On the front of a motor shaft, one ring has to clamp the bearing's inner ring, give the driven hub a stop and serve as the running track of a rubber shaft seal at 3,000 rpm in grit and coolant. Counting rearward from the motor's mounting face, the hub, bored 19 mm, bears on it at 0 mm with up to 126 N; the shaft's seat is 19.93 mm in diameter from 0.5 mm on; the seal, made for a 25 mm track and pushed on from the front, touches at about 6.5 and 11.3 mm; and the bearing's inner ring, 20 mm in bore and 28.6 mm outside, starts at 13 mm. Each motor has one, so 1,000 a year.

Grit under a seal lip cuts a groove in soft steel, so the track must be hard. C45 turned from bar, hardened and then ground all over gives that at little cost, and hardening this small ring spares hardening the whole shaft. The track is plunge-ground, because a spiral left by a travelling wheel would pump fluid past the lip.

The bore is 19.9 mm, 0.03 mm tight on its seat, so the ring is heated and shrunk on against the bearing. It passes the 19 mm shaft end freely.

At 13 mm long it fills the space from hub to bearing exactly. Its nose tapers from 25 to 24 mm over the first 1.5 mm, which leaves a flat face of about 120 mm² for the hub, or 1 MPa under 126 N. This taper is too small to open the seal's lip by itself, as a 25 mm track needs a lead-in from about 22.5 mm. The seal therefore goes on over a tapered thimble held against the nose, so that its lip isn't turned back. Small chamfers of 0.3 mm ease both ends of the bore.

The part in FreeCAD (millimetres):

```python
"""Shaft sleeve."""

import FreeCAD as App
import Part
from FreeCAD import Vector

EDGE = 0.3
FRONT_BEARING_Z = 13
TRACK_D, SLEEVE_BORE, SLEEVE_NOSE = 25, 19.9, (0.5, 1.5)      # the sleeve that is shoulder and seal track


def outline(points):
    """A closed section; its points are (radius, z)."""
    corners = [Vector(x, 0, z) for x, z in points]
    return Part.Face(Part.makePolygon(corners + corners[:1]))


# Shrunk on to clamp the fixed bearing's inner ring; its nose is the shoulder for the driven hub, its rim the seal's track
r, bore, (rise, run), long = TRACK_D / 2, SLEEVE_BORE / 2, SLEEVE_NOSE, FRONT_BEARING_Z
section = outline([(bore + EDGE, 0), (r - rise, 0), (r, run), (r, long), (bore + EDGE, long), (bore, long - EDGE), (bore, EDGE)])
sleeve = section.revolve(Vector(0, 0, 0), Vector(0, 0, 1), 360)

result = sleeve
Part.show(result)
```
